A floor-mounted robot arm stands in an opening of the cell's floor. This piece hides the left half of opening and anchor bolts; another piece covers the right half. Datum: waist axis and mounting face, x forward, y left, z up.

- Floor at z = 22; the opening runs from x = −400 to 160 and to y = 165.
- Stay within x = −470 to 230 and y = 220.
- Pass round the base's drum, radius 141, and the box behind it, which reaches x = −166 and y = 101.
- Rest on two pads at z = 44, tapped M4, at (−152, 119) and (122, 91).
- Allow M4 screws into the floor at (171, 11), (167, 173), (−123, 177), (−413, 173) and (−417, 11).
- Go on and come off sideways with the arm standing.
- Indoor factory use, an occasional knock; 1,500 a year.

This is a large, shallow shell with little load, so I vacuum form it from 3 mm ABS and rout the openings. One forming tool costs far less than an injection mould of this size.

The middle is a sunk field whose underside lies on the pads at z = 44. Round it runs a raised rim, up to z = 61, which stiffens the sheet and carries the five floor-screw holes. The rim's underside is 36 mm above the floor, so a tightened screw would bend the bare sheet. Under each hole I therefore bond an ABS sleeve, 8 mm across and 36 mm long, with a 4.5 mm bore. It carries the screw's force to the floor and slides in with the cover. The outer wall leans 1 in 10 so that it leaves the tool. It ends on the floor in a small outward step, and shallow upright bulges stiffen it further.

The cut-out follows the drum at 143.5 mm radius and the box at x = −168 and y = 103, which leaves 2 to 2.5 mm for the base's casting scatter. The piece ends 0.3 mm short of the centre plane. The cut-out is open there, so the cover slides in from the left without lifting anything.

CAD program (CadQuery, mm):

```python
"""Left foot cover."""

import math
import cadquery as cq

DRUM_R = 142
FOOT_H = 44
COVER_PADS = [(-152, 119), (122, 91)]
BOX_X = -160
BOX_HALF = 101
TRAY_X, TRAY_HALF, TRAY_Z, TRAY_FIELD, TRAY_RIM, TRAY_T = (-432, 186), 192, (22, 61), FOOT_H, 26, 3  # the skirt ends on the raised floor of the cell
TRAY_LIP, TRAY_SEAM = (4, 10), 0.6  # the cover comes off in halves to either side, which frees the anchor bolts
SCREW_HOLE = 4.5  # clearance hole for M4


def polar(radius, angles, u=0, v=0):
    return [(u + radius * math.cos(math.radians(a)), v + radius * math.sin(math.radians(a))) for a in angles]


def tangent_points(circles, inset=0):
    """Tangent points (in, middle, out) of the outline that runs anticlockwise round circles (u, v, r); r < 0 is a hollow."""
    normals = [math.atan2(b[1] - a[1], b[0] - a[0]) - math.acos((a[2] - b[2]) / math.dist(a[:2], b[:2])) for a, b in zip(circles, [*circles[1:], circles[0]])]
    arcs = []
    for k, (u, v, r) in enumerate(circles):
        sweep = (normals[k] - normals[k - 1]) % math.tau - (math.tau if r < 0 else 0)
        arcs.append(polar(r - inset, [math.degrees(normals[k - 1] + sweep * f) for f in (0, 0.5, 1)], u, v))
    return arcs


def outline(z, circles, inset=0):
    arcs = tangent_points(circles, inset)
    path = cq.Workplane("XY", origin=(0, 0, z)).moveTo(*arcs[-1][2])
    for start, middle, end in arcs:
        path = path.lineTo(*start).threePointArc(middle, end)
    return path.close()


def oblong(u0, u1, v0, v1, r):
    return [(u1 - r, v0 + r, r), (u1 - r, v1 - r, r), (u0 + r, v1 - r, r), (u0 + r, v0 + r, r)]


def lofted(circles, *levels):
    """A solid through one outline at levels (height, inset)."""
    return cq.Workplane(obj=cq.Solid.makeLoft([outline(h, circles, inset).val() for h, inset in levels], True))


def tray_form(inset, bottom):
    """The foot cover's outside, or with the sheet's thickness as inset its inside."""
    rim = oblong(*TRAY_X, -TRAY_HALF, TRAY_HALF, 24)
    field = oblong(TRAY_X[0] + TRAY_RIM, TRAY_X[1] - TRAY_RIM, TRAY_RIM - TRAY_HALF, TRAY_HALF - TRAY_RIM, 18)
    top, floor, out, lip = TRAY_Z[1] - inset, TRAY_FIELD + TRAY_T - inset, TRAY_LIP[0], TRAY_Z[0] + TRAY_LIP[1] - inset
    ribs = [(x, k * (TRAY_HALF - 11)) for x in (TRAY_X[0] + 27, sum(TRAY_X) / 2, TRAY_X[1] - 27) for k in (-1, 1)] + [(TRAY_X[0] + 11, 0), (TRAY_X[1] - 11, 0)]
    low = inset + (bottom - TRAY_Z[0]) / 10

    form = lofted(rim, (bottom, low), (top, inset + (top - TRAY_Z[0]) / 10)).faces(">Z").edges().fillet(7 - inset)
    rib = cq.Workplane(obj=cq.Solid.makeCone(14 - low, 11.5 - inset, top - 6 - bottom)).faces(">Z").edges().fillet(5 - inset)
    for x, y in ribs:
        form = form.union(rib.translate((x, y, bottom)))
    skirt = lofted(rim, (bottom, low - out), (lip, inset - out + (lip - TRAY_Z[0]) / 10)).faces(">Z").edges().fillet(3.5 - inset)
    recess = lofted(field, (floor, 5 - 0.72 * inset), (top + 1, -0.72 * inset)).faces("<Z").edges().fillet(3 + inset)
    form = form.union(skirt).cut(recess)
    return form.newObject(form.faces(">Z").val().innerWires()[0].Edges()).fillet(5 - inset)


TRAY_HOLE = [(0, 0, DRUM_R + 1.5), (-108, BOX_HALF + 12, -10), (BOX_X - 1, BOX_HALF - 5, 7), (BOX_X - 1, 5 - BOX_HALF, 7), (-108, -BOX_HALF - 12, -10)]
# for screws into the cell's raised floor
TRAY_RIM_SPOTS = [(TRAY_X[1] - 15, 11), (TRAY_X[1] - 19, TRAY_HALF - 19), (sum(TRAY_X) / 2, TRAY_HALF - 15), (TRAY_X[0] + 19, TRAY_HALF - 19), (TRAY_X[0] + 15, 11)]
TRAY_SLEEVE = 8  # diameter of the ABS sleeves, bonded under the rim, that carry these screws' force to the floor

height = TRAY_Z[1] - TRAY_Z[0]
base = cq.Workplane("XY", origin=(0, 0, TRAY_Z[0]))
sleeves = base.pushPoints(TRAY_RIM_SPOTS).circle(TRAY_SLEEVE / 2).extrude(height - TRAY_T + 1)  # 1 mm into the sheet, to join it
holes = (
    cq.Workplane("XY", origin=(0, 0, TRAY_Z[0] - 1))
    .pushPoints(COVER_PADS + TRAY_RIM_SPOTS)
    .circle(SCREW_HOLE / 2)
    .extrude(height + 2)
)
half = cq.Workplane("XY", origin=(sum(TRAY_X) / 2, TRAY_SEAM / 2, 0)).box(700, 220, 100, centered=(True, False, False))

cover = (
    tray_form(0, TRAY_Z[0])
    .cut(tray_form(TRAY_T, TRAY_Z[0] - 1))
    .union(sleeves)
    .cut(outline(TRAY_Z[0], TRAY_HOLE).extrude(height))
    .cut(holes)
    .intersect(half)
)

result = cover
```
